- Gives the steering joint of a toy dumper its friction, so that the toy keeps the bend a child sets. Wanted: about 10 N mm, over ±30°.
- It lies on a flat steel plate, round a fixed 7.3 mm journal.
- Over it turns a zinc table with a round pocket, 13 mm across. The pocket's ceiling is 0.9 mm above the plate, and can be pushed down to 0.65 mm.
- The washer's push also keeps the table up against the tongue above it.
- Some dry sand may get in.
- 100,000 are needed yearly.

With only 0.9 mm of height, a coil spring has no room. A bowed washer does the job in one piece of hard spring steel strip, pierced, blanked, bent and blackened.

It is 12.5 mm across in the 13 mm pocket, with a 7.7 mm bore that clears the journal. The strip is 0.2 mm thick. The shape shown is the fitted one, 0.9 mm high; free, it is bowed about 12° more.

That gives a push of about 6 N. With rubbing at the plate and at the tongue, friction is 2 x 6 x 0.2 x 4.7 = 11 N mm, to be confirmed by test. At mid-span the stress is (6 x 12.5 / 4) / (4.8 x 0.2² / 6) = 590 MPa. Pushed down to 0.65 mm, the washer is bent by 0.57 mm from its free shape instead of 0.32 mm, and the stress rises to 590 x 0.57 / 0.32 = 1,050 MPa. Spring strip hardened and tempered to a tensile strength of at least 1,500 MPa bears both. The bow runs one way only, so the washer touches along two edges and a crown, and needs no forming die beyond a simple bend.

The part in FreeCAD (millimetres):

```python
"""Spring washer as fitted, drawn upside down: its crown, at z = 0, bears on the pocket's ceiling, and its edges, at z = 0.9, stand on the plate."""

import FreeCAD as App
import Part
from FreeCAD import Vector

WASHER_D, WASHER_BORE, WASHER_T, WASHER_H = 12.5, 7.7, 0.2, 0.9  # as fitted
WASHER_BOW = (WASHER_D ** 2 / 4 + (WASHER_H - WASHER_T) ** 2) / (2 * (WASHER_H - WASHER_T))

ring_base = Vector(0, 0, -2 * WASHER_H)
ring = Part.makeCylinder(WASHER_D / 2, 4 * WASHER_H, ring_base).cut(
    Part.makeCylinder(WASHER_BORE / 2, 4 * WASHER_H, ring_base)
)
ring.rotate(Vector(0, 0, 0), Vector(0, 0, 1), 45)

tube = Part.makeCylinder(WASHER_BOW + WASHER_T, 2 * WASHER_D).cut(
    Part.makeCylinder(WASHER_BOW, 2 * WASHER_D)
)
tube.Placement = App.Placement(
    Vector(0, WASHER_D, WASHER_BOW + WASHER_T), App.Rotation(Vector(1, 0, 0), 90)
)

washer = tube.common(ring)

result = washer
Part.show(result)
```
